One toothed wheel stands still on a robot's column while the arm swings round it, and its belt turns the elbow back through exactly twice the arm's angle. The elbow's pulley has 31 teeth for an AT3 belt, 16 mm wide. The column offers a 37.96 mm neck, 17 mm high, on a flat 52 mm shoulder with six M3 threads on a 46 mm circle, the first at 0 degrees, and six 4 mm air ducts on a 45 mm circle, the first at 42 degrees; the air must pass through. A plate turns 1 mm above the neck's top, and the belt's room is 63 mm across. The gear's peak is 23 N m. It runs dry in exhausted clean air. 300 a year.

Twice the angle means twice the teeth: 62, which gives a pitch diameter of 59.2 mm and 58.8 over the tips. At 23 N m the belt pulls with 23 / 0.0296 = 777 N. Zero-gap grooves leave the belt no play when the arm reverses.

I turn it from toothed aluminium stock and bore the 38 mm seat and face the underside in one chucking, so that the teeth run true to the neck. Its 17 mm face covers the belt with 1 mm to spare.

There are no flanges. The belt's back already reaches a radius of 30.2 mm in a room of 31.5, so a flange would have almost no height.

With only 1 mm under the turning plate, the screw heads must be sunk, so the six M3 holes are countersunk. The six 4 mm air holes go straight through between them.

The part in CadQuery (millimetres):

```python
"""Shoulder pulley."""

import math
import cadquery as cq

CLEAR = {3: 3.4}
FLAT_HEAD = 2.24  # head of an ISO 10642 screw, in thread diameters
EDGE = 0.3  # broken edge and lead-in of turned pieces
AT3 = {"pitch": 3, "land": 0.2, "high": 1.1, "tip": 1.5, "root": 2.53, "groove": 1.1}
HEAD_NECK_D = 38
DUCT_D = 4
DUCT_IN_R = 22.5
SHOULDER_TEETH = 62
INNER_PULLEY_Z, INNER_PULLEY_TOP = 423, 440


def pitch_r(teeth, form):
    return teeth * form["pitch"] / (2 * math.pi)


def tip_d(teeth, form):
    return round(2 * (pitch_r(teeth, form) - form["land"]), 2)


def groove(teeth, form, over=0):
    """Corners of a pulley's zero-gap groove, clockwise round the groove, from over above its tips: its flanks are those of the belt's tooth."""
    r, root = tip_d(teeth, form) / 2, form["root"]
    flare = (root - form["tip"]) / 2 / form["high"]
    half = [(r + out, root / 2 + out * flare) for out in (over + math.sqrt(r ** 2 - root ** 2 / 4) - r, -form["groove"])]
    return [(x, -y) for x, y in half] + half[::-1]


def cut_teeth(body, teeth, face, form):
    tooth_gap = cq.Workplane("XY").polyline(groove(teeth, form, EDGE)).close().extrude(face).val()
    gaps = cq.Workplane("XY").polarArray(0, 0, 360, teeth).eachpoint(lambda loc: tooth_gap.moved(loc))
    return body.cut(gaps)


face = INNER_PULLEY_TOP - INNER_PULLEY_Z
pulley = (
    cq.Workplane("XY")
    .circle(tip_d(SHOULDER_TEETH, AT3) / 2)
    .circle(HEAD_NECK_D / 2)
    .extrude(face)
    .edges("%CIRCLE")
    .chamfer(EDGE)
)
pulley = cut_teeth(pulley, SHOULDER_TEETH, face, AT3)
pulley = (
    pulley.faces(">Z")
    .workplane(origin=(0, 0, face))
    .polarArray(46 / 2, 0, 360, 6)
    .cskHole(CLEAR[3], FLAT_HEAD * 3, 90)
    .faces(">Z")
    .workplane(origin=(0, 0, face))
    .polarArray(DUCT_IN_R, 42, 360, 6)
    .hole(DUCT_D)
)

result = pulley
```
